Two cross-members, one at the front and one at the rear, tie the side walls of a transformer cabinet together near the floor. One design must serve both places. Heights are from the floor, other sizes from the cabinet's middle.

- The side walls' inner faces are 379 mm out. Their flanges have inner faces 243 mm from mid-depth, 8.2 mm holes 361 mm out and 120 mm up, and an inside bend radius of 2 mm.
- Support two bearers, centred 324 mm out. They reach from 102 to 145 mm up and end 238.5 mm from mid-depth. Each may put 1,270 N on the rail. They are channels, open below, with 5 mm walls, and are welded to the rail; their outer walls are welded to the side walls too.
- Support the edge of a floor screen, whose underside is 102 mm up and which is welded to the rail.
- Close the opening below the cover, which starts 150 mm up, to a 12 mm test finger.
- Dry indoor air up to 40 °C.
- 1,200 a year.

The rail is a beam, a shelf and a guard at once. A channel does all three: 48 mm high, with 25 mm flanges, laser cut and bent from 2 mm DC01. It is powder coated with the whole frame, once that is welded and riveted, as a coating would spoil the welds.

The lower flange is the shelf. Its top lies 102 mm above the floor and reaches 20.5 mm under the bearers' ends. The upper flange passes 1 mm above the bearers. The web closes the opening to within 2 mm of the cover's height, too little for a finger.

Each bearer's load acts 361 − 324 = 37 mm from the hole at the rail's end. With a section modulus of about 2,700 mm³, that gives 1,270 × 37 / 2,700 = 17 MPa, so 2 mm sheet is ample for the beam.

Alone, it is too weak for the shelf. Each bearer stands on two walls, with 635 N on each. The side wall helps to carry the outer one, but the inner one would have only the shelf. Even with the load right at the bearer's end, 2.5 mm from the web, and spread over 10 mm of shelf, the stress would be 635 × 2.5 / (10 × 2² / 6) = 240 MPa, and DC01 may yield at 140 MPa. So the rail has two pads of the same sheet, 20 mm wide and 30 mm high, welded inside the web by their upright edges, 271.5 mm out, where the inner walls end. They fill 2 mm of the 2.5 mm gap and leave 0.5 mm for tolerance. In the frame, the end of each inner wall is welded to its pad, and the load goes straight into the web. The floor screen's lip covers the wall up to 122 mm above the floor, but 15 mm of fillet weld above the lip, with a throat of 2 mm, bears only 635 / (15 × 2) = 21 MPa.

At 753 mm long, the rail stops 2.5 mm short of each wall and clears the 2 mm bend radius there. An 8.2 mm hole at each end takes an 8 mm rivet. The holes and pads are symmetrical, so the same piece turns round for the rear.

The part in build123d (millimetres):

```python
"""Rail. Origin: the middle of the outer face. The flanges point to +y."""

from build123d import *

FRAME_T = 2
SCREW_X = 361
RAIL_L, RAIL_H, RAIL_FLANGE, RAIL_BOTTOM, RAIL_RIVET_Z = 753, 48, 25, 100, 120
RAIL_RIVET = (8, 2 * FRAME_T)
RIVET_PLAY = 0.2
WALL_PAD_X, WALL_PAD_W, WALL_PAD_H = 271.5, 20, 30  # behind the bearers' inner walls


def bent_section(middle, thickness, radius=None):
    """The section of a bent sheet or bar, from the corners of its middle line and its inside radius."""
    with BuildSketch() as section:
        with BuildLine():
            FilletPolyline(*middle, radius=(radius or thickness) + thickness / 2)
        trace(line_width=thickness)
    return section.sketch


def channel_section(width, flange, thickness):
    """A channel with the middle of its back at the origin and its flanges toward +x."""
    half = (width - thickness) / 2
    return bent_section([(flange, -half), (thickness / 2, -half), (thickness / 2, half), (flange, half)], thickness)


with BuildPart() as rail:
    with BuildSketch(Plane.YZ):
        add(channel_section(RAIL_H, RAIL_FLANGE, FRAME_T))
    extrude(amount=RAIL_L / 2, both=True)
    with Locations(*[(x, FRAME_T, 0) for x in (-WALL_PAD_X, WALL_PAD_X)]):  # pads of the same sheet, welded on; they take the bearers' load into the web
        Box(WALL_PAD_W, FRAME_T, WALL_PAD_H, align=(Align.CENTER, Align.MIN, Align.CENTER))
    with Locations(Plane.XZ):
        with Locations(*[(x, RAIL_RIVET_Z - RAIL_BOTTOM - RAIL_H / 2) for x in (-SCREW_X, SCREW_X)]):
            Hole((RAIL_RIVET[0] + RIVET_PLAY) / 2)

result = rail.part
```
